A robot sweeper drives nose first against its dock, and two of these contacts meet the dock's sprung pads.

- Contact outline: 32 × 6 mm, set by the dock.
- The two contacts sit one above the other, 27 mm between centres.
- The face must stand at least 6 mm proud of the nose.
- Current 5 A at 43.2 V, for about 5 hours a day.
- The nose wall has two 3.4 mm holes for each contact, 10 mm either side of its middle. The wall and a backing plate together are 6 mm thick. Under each screw head lies a 0.5 mm wave washer, and on one screw of each contact also the ring lug of its lead, about 0.8 mm thick.
- Nothing may show on the front that a pad could catch on.
- Dust and damp; pads wipe the face at every docking.
- 600 a year.

Nothing may catch the pads, so the fixing has to come from behind. That makes the contact a solid bar with blind threads. Brass conducts 5 A easily through this section and machines cleanly. Nickel plating keeps the face from tarnishing.

The bar is milled from flat stock to 32 × 6 mm and stands 8 mm proud. Two M3 threads, 10 mm either side of the middle, are 4.8 mm deep with 1 mm more of drilling, which leaves 2.2 mm of brass under the face. An M3 × 10 screw through the 6 mm of wall and backing and the 0.5 mm washer still finds 3.5 mm of thread. The one that also holds the lug finds about 2.7 mm, which is over five turns.

The plan corners have a 2.5 mm radius. The front edge is rounded by 1.5 mm, so a pad that arrives off-centre slides on.

The model, in FreeCAD:

```python
"""Charging contact."""

import FreeCAD as App
import Part
from FreeCAD import Vector

SIDES = (1, -1)  # left, right
CONTACT_W = 32
CONTACT_H = 6
CONTACT_OUT = 8
CONTACT_SCREWS = 20
CONTACT_CORNER, CONTACT_EDGE, CONTACT_THREAD = 2.5, 1.5, 4.8

part = Part.makeBox(CONTACT_W, CONTACT_H, CONTACT_OUT, Vector(-CONTACT_W / 2, -CONTACT_H / 2, 0))
corners = [e for e in part.Edges if abs(e.CenterOfMass.z - CONTACT_OUT / 2) < 1e-3]
part = part.makeFillet(CONTACT_CORNER, corners)
rim = [e for e in part.Edges if abs(e.CenterOfMass.z - CONTACT_OUT) < 1e-3]
part = part.makeFillet(CONTACT_EDGE, rim)

# Stepped screw holes, blind from the z = 0 face
for s in SIDES:
    base = Vector(s * CONTACT_SCREWS / 2, 0, 0)
    part = part.cut(Part.makeCylinder(1.5, CONTACT_THREAD, base))
    part = part.cut(Part.makeCylinder(1.25, CONTACT_THREAD + 1, base))

result = part.removeSplitter()
Part.show(result)
```
